The head plate joins a robot's vertical arm to its horizontal beam. Seen from the front, the datum is the lift rail's centreline at the lower guide block.

- Front: size 25 blocks at z = 0 and 331 (M6, 35 x 50 mm). A balance cylinder at x = 65, its brackets at z = -14 and 146. A belt clamp with M6 screws at x = -104, z = 46, 92 and 138.
- Also on the front: three proximity switches, each on two M3 screws 10 mm apart, at (-69, 165), (-69, 313) and (-121, -45), and a rack oiler with an M6 stem at (-57, 336). The switches' leads, two oil tubes and the cylinder's hose, at (65, 11), pass through the plate.
- Back: two 16 mm cheeks at x = -147 and 9, from z = 32 to 300. A reducer at (-83, 240) with a 70 mm neck, 20 mm long, and four M8 at 56 x 102 mm; it must shift 3 mm toward the rack on its right.
- The arm's buffers strike the plate's edges at x = -31, z = -60 and 385.
- A 32 mm thick cable chain ends at (-136, 361). The moving tube passes 34 mm in front of the plate.

Braking with the arm down brings 1.4 kN m fore and aft. Quantity: 300 yearly.

The buffers fix the height at 445 mm. The thickness is 25.4 mm, which takes the reducer's 20 mm neck and gives the buffers an edge to strike.

Each block is pulled with 1.4/0.331 = 4.2 kN. The lower one hangs 115 mm below the first cheek screw, so the plate sees 490 N m over 27,700 mm³, about 18 MPa. Aluminium 6061-T6 is ample, and it keeps weight off the end of the beam.

The reducer's neck sits in a slot 70.1 mm wide that lets it slide 3 mm, to set the backlash.

Chain and tube would pass with only 2 mm between them. A rebate 10 mm deep at the upper left sets the chain back and makes that 12 mm.

Screws for blocks and cylinder brackets enter from the back and those for the cheeks from the front, all with sunk heads. Routing from plate needs no tooling and cuts outline, slot and rebate; the threads follow in a jig.

CAD program (CadQuery, mm):

```python
"""Head plate, seen from the front: x to the right, y up (the brief's z), z from the back face toward the front.

The brief's datum is at x = -51, y = 60. The places among the constants are the robot's, with z up.
"""

import math
import cadquery as cq

PLATE_13 = 12.7
PLATE_16 = 15.88
PLATE_25 = 25.4
PITCH = {3: 0.5, 4: 0.7, 5: 0.8, 6: 1, 8: 1.25, 10: 1.5, 12: 1.75, 16: 2}
CLEARANCE = {3: 3.4, 4: 4.5, 5: 5.5, 6: 6.6, 8: 9, 10: 11, 12: 13.5, 16: 17.5}
COUNTERBORE = {4: 8, 5: 10, 6: 11, 8: 15, 10: 18}
LEAD_IN = 0.5
GUIDE_25_ALONG, GUIDE_25_ACROSS = 50, 35
GUIDE_20_TOP = 30
STAGE_STROKE = 850
STAGE_RANGE = (-10, -10 + STAGE_STROKE + 2 * 10)  # from buffer to buffer, with an overrun at each end of the stroke
LIFT_BRAKING = 25
MODULE = 2
PINION_TEETH = 36
PINION_R, TOOTH_PITCH = MODULE * PINION_TEETH / 2, math.pi * MODULE
REDUCER_NECK = 70
REDUCER_HOLES, MESH_SETTING = (56, 102), 3  # it slides toward the rack in its seat, to set the backlash
BUFFER_L = 25
SWITCH_L = 40
SWITCH_T = 12
SWITCH_GAP = 3
SWITCH_HOLES = [(-18, -5), (-18, 5)]
CROSS_X = -120
CROSS_W = 140
DISTRIBUTOR_AT = (-66, 130)  # on the crosswise beam
STAGE_X = -100
STAGE_Z = (525, 1890)
HEAD_LEAD_X = -160
LIFT_RAIL_X = -51
LIFT_BLOCK_Z, LIFT_RACK_TEETH = (620, 951), 154
LIFT_DRIVE = (STAGE_X + MODULE - PINION_R, 860)
BLOCK_PLATE_T = 12.7
ARM_W = 88
ARM_FACE = STAGE_X - GUIDE_20_TOP - BLOCK_PLATE_T
ARM_X = ARM_FACE - ARM_W / 2
BELT_X = (STAGE_X + ARM_FACE) / 2
HEAD_CLAMP_Z = 712
HEAD_CLAMP_FOOT = 12
ARM_FLAG_AT = (-193, 577.5)
ARM_SWITCH_Z = 575
HEAD_Z = (STAGE_Z[0] + BUFFER_L - STAGE_RANGE[0], STAGE_Z[1] - BUFFER_L - STAGE_RANGE[1])
HEAD_REBATE, HEAD_REBATE_AT, HEAD_REBATE_R = 10, (-143, 941), 7  # it sets the lift chain back from the second stage
OILER_D = 15
OILER_Z = 956
HEAD_OIL_Z = (812, 830)
CYLINDER_AT = (14, -190)
CYLINDER_BRACKET_Z = (600, 760)
CYLINDER_BRACKET_W = 68
CYLINDER_PORT = 18
CHAIN_W = 78
CHAIN_END_L = 36
CHAIN_END_T = 4
CHAIN_END_HOLES = 50
LIFT_CHAIN_Z = 981  # end on the head


def grid(across, up, at=(0, 0)):
    return [(at[0] + i * across / 2, at[1] + j * up / 2) for i in (-1, 1) for j in (-1, 1)]


def gap_at(teeth):
    """From a rack's start to the middle of the gap that the pinion stands in."""
    return (teeth + 0.5) * TOOTH_PITCH


LIFT_RACK_TOP = LIFT_DRIVE[1] + gap_at(144)
LIFT_SWITCH_Z = [round(z) for z in (LIFT_RACK_TOP - LIFT_RACK_TEETH * TOOTH_PITCH - STAGE_RANGE[0] - LIFT_BRAKING, LIFT_RACK_TOP - STAGE_RANGE[1] + LIFT_BRAKING)]  # the rack's ends leave them
ARM_SWITCH_X = ARM_FLAG_AT[0] + SWITCH_GAP
HEAD_LEADS = [(HEAD_LEAD_X, LIFT_SWITCH_Z[0]), (HEAD_LEAD_X, LIFT_SWITCH_Z[1]), (ARM_SWITCH_X + SWITCH_L + 18, ARM_SWITCH_Z)]  # where the head's switches' leads pass it

REDUCER_SCREWS = grid(*REDUCER_HOLES, at=LIFT_DRIVE)
SWITCH_SCREWS = ([(STAGE_X - 2 + x, z + y) for z in LIFT_SWITCH_Z for x, y in SWITCH_HOLES]
                 + [(ARM_SWITCH_X - x, ARM_SWITCH_Z - y) for x, y in SWITCH_HOLES])
HEAD_SCREWS = [(CROSS_X + side * (CROSS_W + PLATE_16) / 2, z) for side in (-1, 1) for z in (735, 780, 830, 885)]
LIFT_BLOCK_SCREWS = [point for z in LIFT_BLOCK_Z for point in grid(GUIDE_25_ACROSS, GUIDE_25_ALONG, at=(LIFT_RAIL_X, z))]
CYLINDER_BRACKET_SCREWS = [(CYLINDER_AT[0] + x, z + PLATE_13 / 2) for z in CYLINDER_BRACKET_Z for x in (-27, 27)]
HEAD_CLAMP_SCREWS = [(BELT_X - 34, HEAD_CLAMP_Z + y) for y in (-46, 0, 46)]
CHAIN_END_SCREWS = [(ARM_X + side * CHAIN_END_HOLES / 2, LIFT_CHAIN_Z - CHAIN_END_L / 2) for side in (-1, 1)]


def at(body, points, level=PLATE_25):
    """The robot's places (x, z), on the plate at that level."""
    return body.copyWorkplane(cq.Workplane("XY", origin=(0, -HEAD_Z[0], level))).pushPoints(points)


def tapped(body, points, d, length, grip, level=PLATE_25):
    """Blind tapped holes; the drill goes three pitches deeper than the thread."""
    depth = math.ceil(length - grip + 1.5 * PITCH[d])
    body = at(body, points, level).hole(round(d - PITCH[d] + 0.01, 1), depth + 3 * PITCH[d])
    return at(body, points, level).hole(d, depth)


left, right, top = CROSS_X - CROSS_W / 2 - PLATE_16 - 2, CYLINDER_AT[0] + CYLINDER_BRACKET_W / 2 + 2, HEAD_Z[1] - HEAD_Z[0]
ear, shoulder = ARM_X - CHAIN_W / 2, CYLINDER_BRACKET_Z[1] + 28 - HEAD_Z[0]
corners = [(left + 20, 0, 6), (right, 0, 6), (right, shoulder, 6), (-20, shoulder + 40, 12), (-20, top, 6), (ear, top, 6), (ear, top - 70, 6), (left, top - 100, 12), (left, 90, 6)]
plate = cq.Workplane("XY").polyline([c[:2] for c in corners]).close().extrude(PLATE_25)
for x, y, radius in corners:
    plate = plate.edges(cq.selectors.NearestToPointSelector((x, y, PLATE_25 / 2))).fillet(radius)

rebate_y = HEAD_REBATE_AT[1] - HEAD_Z[0]
rebate = (
    cq.Workplane("XY", origin=(ear - 20, rebate_y, PLATE_25 - HEAD_REBATE))
    .box(HEAD_REBATE_AT[0] - ear + 20, top + 20 - rebate_y, HEAD_REBATE, centered=False)
    .edges("|Z")
    .fillet(HEAD_REBATE_R)
)
plate = plate.cut(rebate)

# The slot in which the planetary reducer's neck slides toward the rack, with its lead-in, and the threads for its flange
neck = REDUCER_NECK + 0.1
mouth = neck + 2 * LEAD_IN
plate = at(plate, [LIFT_DRIVE], 0).slot2D(MESH_SETTING + neck, neck).cutBlind(PLATE_25)
plate = at(plate, [LIFT_DRIVE], 0).slot2D(MESH_SETTING + mouth, mouth).cutBlind(LEAD_IN, taper=45)
plate = at(plate, REDUCER_SCREWS).hole(8)

# Clearance holes, with the heads sunk in the front or in the back
plate = at(plate, HEAD_SCREWS).cboreHole(CLEARANCE[8], COUNTERBORE[8], 9)
back_screws = LIFT_BLOCK_SCREWS + CYLINDER_BRACKET_SCREWS
plate = at(plate, back_screws).hole(CLEARANCE[6])
plate = at(plate, back_screws, 0).circle(COUNTERBORE[6] / 2).cutBlind(7)

plate = tapped(plate, SWITCH_SCREWS, 3, 20, SWITCH_T)
plate = tapped(plate, CHAIN_END_SCREWS, 5, 12, CHAIN_END_T, PLATE_25 - HEAD_REBATE)
plate = tapped(plate, HEAD_CLAMP_SCREWS, 6, 25, HEAD_CLAMP_FOOT)

plate = at(plate, [(STAGE_X - OILER_D / 2, OILER_Z)]).hole(6)
plate = at(plate, [(CYLINDER_AT[0], CYLINDER_BRACKET_Z[0] + PLATE_13 + CYLINDER_PORT)]).hole(15)  # the cylinder's hose
plate = at(plate, HEAD_LEADS + [(DISTRIBUTOR_AT[0], z) for z in HEAD_OIL_Z]).hole(11)

result = plate
```
